Your part is the load-bearing core of a prosthetic thumb, which rocks on a fixed post and is pushed at its tail by a link. Points are (y, z) from the pivot: y to the back of the hand, z along the forearm.

At the pivot a bronze bush is pressed in; its seat is 8.5 mm across and 3 mm long. The link's pin, 3.96 mm, sits at (6.25, −10.8) and has 3.3 mm free for your part between link and clip. Two plastic half covers enclose the thumb above the pivot. Outside they narrow from about 15 mm at the pivot to 7 mm at a bend near (−21, 31.5), then 6.7 mm to the tip at (−22, 48), and need at least 1.2 mm beside the core. Their M1.6 screws go in at (−21.8, 31.5) and (−8.6, 13).

Worst case is the thumb alone forced at its tip while the drive's lock holds, until the slip clutch gives, at its highest friction: up to 1,350 N at the pin, and up to 15.4 N m about the pivot. One in each of 1,000 hands a year.

This is a two-armed lever, most highly stressed where the bush weakens it. The 3 mm allowed by bush and pin suits sheet, so the core is laser-cut, and bush seat and pin hole are then reamed in one jig to hold their distance.

The outline lies 1.4 mm inside the covers. Beside the bush this leaves 1.0 mm on the palm side and 2.9 mm on the other. At 15.4 N m that section bears about 520 MPa. 7075-T6, the alloy chosen so far, yields at 503 and misses this; 6061, at about 275, would bend far sooner. So the material must change to 42CrMo4 steel, hardened and tempered between cutting and reaming to yield at 750. The shape can stay, but the core then weighs about 11 g instead of 4.

The tail is rounded to 4 mm about the pin, which leaves 2 mm round its 4 mm hole; the pin presses there with about 127 MPa. Both reamed holes have a 0.3 mm lead-in, on opposite faces, for bush and pin to enter. The thumb needs no joint above the pivot: the bend is simply cut into the outline.

The part in CadQuery (millimetres):

```python
"""Thumb core, drawn flat with its pivot at the origin: x and y here are the brief's y and z.

z runs across the palm toward the index finger, from the middle of the core's thickness.
"""

from math import asin, atan2, cos, degrees, hypot, radians, sin, tan
import cadquery as cq


class Eye:
    """A round end that an outline wraps."""

    def __init__(self, centre, r):
        self.centre = centre
        self.r = r


def polar(r, angle, about=(0, 0)):
    return about[0] + r * cos(radians(angle)), about[1] + r * sin(radians(angle))


def bearing(a, b):
    return degrees(atan2(b[1] - a[1], b[0] - a[0]))


def distance(a, b):
    return hypot(b[0] - a[0], b[1] - a[1])


LEAD_IN = 0.3  # chamfer at the mouth of a seat
TAIL = polar(12.5, 300)  # link pin, from the thumb pivot
CORE_T = 3
CORE_INSET = 1.4
SHELL_SCREW = 1.6
THUMB_OUTLINE = [Eye(TAIL, 5.4), (8.2, 3.6, 7), (-17.8, 33.2, 2), (-18.2, 44.5, 3), Eye((-22.2, 45.5), 2.5), (-24.7, 30, 5), (-6.8, -1.9, 10)]
THUMB_SCREWS = [(-21.8, 31.5), (-8.6, 13)]
BUSH_SEAT = 8.5
PIN_D = 4


def outline(nodes, inset=0):
    """A closed wire, anticlockwise through rounded corners (x, y, r) and eyes, drawn inset from them."""
    rounds = [n if isinstance(n, Eye) else Eye(n[:2], 0) for n in nodes]
    sides = []
    for a, b in zip(rounds, rounds[1:] + rounds[:1]):
        way = bearing(a.centre, b.centre) + degrees(asin((a.r - b.r) / distance(a.centre, b.centre)))
        sides.append([polar(a.r, way - 90, a.centre), polar(b.r, way - 90, b.centre), way])
    for node, before, after in zip(nodes, sides[-1:] + sides[:-1], sides):
        if not isinstance(node, Eye):
            back = node[2] * abs(tan(radians(after[2] - before[2]) / 2))
            before[1], after[0] = polar(-back, before[2], node), polar(back, after[2], node)
    lines = [(polar(inset, way + 90, start), polar(inset, way + 90, end)) for start, end, way in sides]

    wire = cq.Workplane("XY").moveTo(*lines[0][0])
    for (_, end), (following, _) in zip(lines, lines[1:] + lines[:1]):
        wire = wire.lineTo(*end).tangentArcPoint(following, relative=False)
    return wire.close()


core = (
    outline(THUMB_OUTLINE, CORE_INSET)
    .extrude(CORE_T / 2, both=True)
    .faces(">Z").workplane(origin=(0, 0, 0))
    .pushPoints(THUMB_SCREWS)
    .hole(SHELL_SCREW)
)

# Reamed holes, each with a lead-in at its upper or lower face
core = (
    core.faces(">Z").workplane(origin=(0, 0, 0))
    .pushPoints([(0, 0)])
    .cskHole(BUSH_SEAT, BUSH_SEAT + 2 * LEAD_IN, 90)
)
core = (
    core.faces("<Z").workplane(origin=(*TAIL, 0))
    .pushPoints([(0, 0)])
    .cskHole(PIN_D, PIN_D + 2 * LEAD_IN, 90)
)

result = core
```
